Oil for the cylinders at the top of a gantry climbs the outside of each leg in rigid pipes, up to four side by side at 45 mm spacing. This is one pipe. Heights are above the floor with the leg lowered; sideways distances are from the leg's centre line.
- Clips for 22 mm pipe at heights of 1,600 and 2,350 mm, with the row's middle on the centre line, and at 3,500 and 4,600 mm, with it 199 mm to one side.
- Bolted covers stand from 135 mm outwards on both sides, at heights of 2,685 to 2,915 mm.
- A round cap of 190 mm, centred at 4,800 mm, must stay free to open.
- A second such cap, centred at 2,600 mm, lies flat on the leg behind the row.
- Hoses join below the lowest clip and above the highest.
- 28 MPa at most, 5 L/min.
- 60 a year.

The row has to pass between the covers and then get out of the way of the upper cap, so the pipe needs one sidestep, above 2,915 mm and below the clip at 3,500.

I bend it by 25° and back. The corners lie 1,470 mm and 1,940 mm along the pipe, and the 470 mm between them moves it 199 mm sideways. From a start at 1,480 mm the first corner comes at 2,950, just above the covers. Beside the upper cap, the nearest pipe of the row then passes 120 mm from the centre, outside its 95 mm radius. The covers leave the row no way round the lower cap: to use that opening, let the pressure off and take the pipes down first.

The tube is 22 x 2.5 mm in S235. At 28 MPa the wall sees 28 x 22 / 5 = 123 MPa, about half of yield, and 5 L/min is slow in a 17 mm bore. Both bends have a radius of 66 mm, three diameters, so one tool makes them. The ends stay straight for the hose joints.

The part in FreeCAD (millimetres):

```python
"""Leg pipe. x runs up the leg from the pipe's lower end, 1,480 mm above the floor; y is sideways."""

import math
import FreeCAD as App
import Part
from FreeCAD import Vector

PIPE_D = 22
PIPE_WALL = 2.5
PIPE_R = 66
LEG_PIPE = (1470, 470, 1600)
LEG_PIPE_ANGLE = 25


def pipe_corners(lengths, headings):
    points = [Vector(0, 0, 0)]
    for length, heading in zip(lengths, map(math.radians, headings)):
        points.append(points[-1] + Vector(length * math.cos(heading), length * math.sin(heading), 0))
    return points


LEG_PIPE_CORNERS = pipe_corners(LEG_PIPE, (0, LEG_PIPE_ANGLE, 0))


def filleted_path(corners, radius):
    edges = []
    start = corners[0]
    for before, corner, after in zip(corners, corners[1:], corners[2:]):
        u = (corner - before).normalize()
        v = (after - corner).normalize()
        half = u.getAngle(v) / 2
        setback = radius * math.tan(half)
        bend_start = corner - u * setback
        bend_end = corner + v * setback
        bend_middle = corner + (v - u).normalize() * (radius / math.cos(half) - radius)
        edges.append(Part.LineSegment(start, bend_start).toShape())
        edges.append(Part.Arc(bend_start, bend_middle, bend_end).toShape())
        start = bend_end
    edges.append(Part.LineSegment(start, corners[-1]).toShape())
    return Part.Wire(edges)


def swept_circle(path, radius):
    profile = Part.Wire([Part.makeCircle(radius, Vector(0, 0, 0), Vector(1, 0, 0))])
    return path.makePipeShell([profile], True, False)


corners = LEG_PIPE_CORNERS

path = filleted_path(corners, PIPE_R)
part = swept_circle(path, PIPE_D / 2).cut(swept_circle(path, PIPE_D / 2 - PIPE_WALL))

result = part
Part.show(result)
```
